A cook opens, throttles and shuts a gas valve with this part, and reads from it whether the gas is on. Datum: the stem's axis, at the shoulder the part sits on. x runs along the hose, and the pipe's axis lies 17.7 mm below.

- Stem: 6 mm, with two flats 4 mm apart, parallel to x when open. An M6 nut, 10 mm across flats, clamps from above.
- Turning takes 0.47 N m, at no more than 20 N.
- Travel: 90° clockwise from open to shut. A fixed post, x = -7.2 to -10.2, y = -3 to +3, top at z = 2.8, must stop it at both ends.
- The hose clamp reaches 20 mm from the pipe's axis, from x = 18 outward. Handle and a 1.1 mm covering must clear it.
- Shove against a stop: 75 N at the handle's end.
- Rain; 10,000 a year.

A flat handle would run 17.7 mm above the pipe's axis and hit the 20 mm clamp. So the strip is cranked up by 13.3 mm at 45°, starting 10.5 mm from the stem. Its covering then clears the clamp's near edge by about 2 mm.

The handle reaches 60 mm, which brings the turning force to 0.47 / 0.06 = 8 N.

Both stops are cut into the eye's outline. Two fingers, with faces 3 mm off the stem's axis and a quarter turn apart, meet the post's two sides. A double-D hole, 0.2 mm larger than the stem's flats, turns the stem.

One thickness throughout, 2.28 mm, lets a progressive die pierce, crank and cut off the whole part. The bends' inside radius is 2.3 mm, about one thickness, so they do not crack. The 75 N shove gives about 110 MPa in the 10 mm strip and 200 MPa at a finger's root; S355 steel yields at 355. Zinc plating resists rain.

The model, in FreeCAD:

```python
"""Lever."""

from math import cos, radians, sin, tan
import FreeCAD as App
import Part
from FreeCAD import Vector

post_w = 6
stem_d = 6
stem_flats = 4
lever_t = 2.28
lever_w = 10
lever_eye_r = 6.5
lever_play = 0.2
stop_r, stop_w, stop_corner = 9.9, 4.5, 1
crank_x, crank_rise, crank_angle, handle_angle, handle_l, bend_r = 10.5, 13.3, 45, 2, 31, 2.3
knee = Vector(crank_x, 0, lever_t / 2)
elbow = knee + Vector(crank_rise / tan(radians(crank_angle)), 0, crank_rise)
handle_end = elbow + Vector(handle_l * cos(radians(handle_angle)), 0, handle_l * sin(radians(handle_angle)))


def lever_outline(length):
    """The lever in plan, out to the centre of its round end: an eye with a stop finger for open and one for shut."""
    face = post_w / 2
    height = 2 * crank_rise
    up = Vector(0, 0, height)
    half_w = lever_w / 2

    eye = Part.makeCylinder(lever_eye_r, height)
    sides = Part.makePolygon([Vector(length, half_w), Vector(0, half_w), Vector(0, -half_w), Vector(length, -half_w)])
    round_end = Part.Arc(Vector(length, -half_w), Vector(length + half_w, 0), Vector(length, half_w)).toShape()
    bar = Part.Face(Part.Wire([sides, round_end])).extrude(up)

    fingers = []
    for points in (
        [(-stop_r, face), (0, face), (0, lever_w / 2), (-face, face + stop_w), (-stop_r + 2, face + stop_w), (-stop_r, face + stop_w / 2)],
        [(face, 0), (face, -stop_r), (face + stop_w - 1, -stop_r), (face + stop_w, -lever_w / 2)],
    ):
        corners = [Vector(x, y, 0) for x, y in points]
        fingers.append(Part.Face(Part.makePolygon(corners + corners[:1])).extrude(up))

    outline = eye.multiFuse([bar] + fingers).removeSplitter()
    upright = [e for e in outline.Edges if e.BoundBox.ZLength > height / 2 and e.CenterOfMass.x < crank_x]
    return outline.makeFillet(stop_corner, upright)


def strip_corners(point, angle_in, angle_out):
    """The upper and lower corners of the strip where its centre line turns at a point."""
    middle = radians((angle_in + angle_out) / 2)
    reach = lever_t / 2 / cos(radians((angle_out - angle_in) / 2))
    across = Vector(-sin(middle) * reach, 0, cos(middle) * reach)
    return point + across, point - across


def bend_edge(shape, corner):
    """Selects the edge across the strip at a corner of its side view."""
    return min(shape.Edges, key=lambda e: e.CenterOfMass.distanceToPoint(corner))


start_top, start_bottom = strip_corners(Vector(-2 * stop_r, 0, knee.z), 0, 0)
knee_top, knee_bottom = strip_corners(knee, 0, crank_angle)
elbow_top, elbow_bottom = strip_corners(elbow, crank_angle, handle_angle)
end_top, end_bottom = strip_corners(handle_end + (handle_end - elbow), handle_angle, handle_angle)

side_view = Part.makePolygon(
    [start_bottom, knee_bottom, elbow_bottom, end_bottom, end_top, elbow_top, knee_top, start_top, start_bottom]
)
strip = Part.Face(side_view).extrude(Vector(0, -2 * (stop_r + 1), 0))
strip.translate(Vector(0, stop_r + 1, 0))
strip = strip.makeFillet(bend_r, [bend_edge(strip, knee_top), bend_edge(strip, elbow_bottom)])
strip = strip.makeFillet(bend_r + lever_t, [bend_edge(strip, knee_bottom), bend_edge(strip, elbow_top)])

# Turned so that the seam of the cylinder falls outside the flats
stem_hole = Part.makeCylinder((stem_d + lever_play) / 2, lever_t)
stem_hole.rotate(Vector(0, 0, 0), Vector(0, 0, 1), 90)
flats_w = stem_flats + lever_play
stem_hole = stem_hole.common(Part.makeBox(2 * stem_d, flats_w, lever_t, Vector(-stem_d, -flats_w / 2, 0)))

result = strip.common(lever_outline(handle_end.x)).cut(stem_hole).removeSplitter()
Part.show(result)
```
